Each lifting chain of a forklift mast ends on a bracket behind a cross tie, and its pull of 7.6 kN upward has to reach the mast's upright. Measured from the truck's centre line, the chain hangs at x = 200, the bracket's gusset has its outer face at x = 235, and the upright's flange runs from x = 315 to 370. Between the tie's rear face and that flange is a gap of 30 mm. The tie is 80 mm high, and its inner bend begins at x = 356. The pull comes and goes with each lift, 300,000 times. There are two such places on a truck, so 400 pieces a year.

Bent sheet could bridge this gap, but needs cutting and bending. A length of 80 x 30 mm flat bar fills it outright: 30 mm is the gap, and 80 mm matches the tie's height, so both long edges can be welded to the tie.

The bar is 117 mm long. It starts on the gusset and ends at x = 352, 4 mm short of the tie's bend, with 37 mm lying on the upright's flange.

From chain to flange the lever is 115 mm, so the moment is 0.87 kN m. Standing 80 mm high, the bar sees 27 MPa even if the tie helps with nothing, which is modest for a load that repeats. S355 suits the welded mast around it. Two saw cuts make the piece.

CAD program (CadQuery, mm):

```python
"""Anchor block."""

import cadquery as cq

BULK_Y = -240
TIE_T = 10
TIE_H = 80
TIE_FRONT = -280
CHAIN_X = 200
LUG_W = 50
GUSSET_T = 10
BLOCK_T, BLOCK_X = BULK_Y - TIE_FRONT - TIE_T, (CHAIN_X + LUG_W / 2 + GUSSET_T, 352)


def make_anchor_block():
    """Lies behind the cross tie, and takes a chain's pull from the gusset to the upright.

    Its origin is the middle of the end on the gusset; z runs along the bar toward the upright, and x points up."""
    return cq.Workplane("XY").rect(TIE_H, BLOCK_T).extrude(BLOCK_X[1] - BLOCK_X[0])


result = make_anchor_block()
```
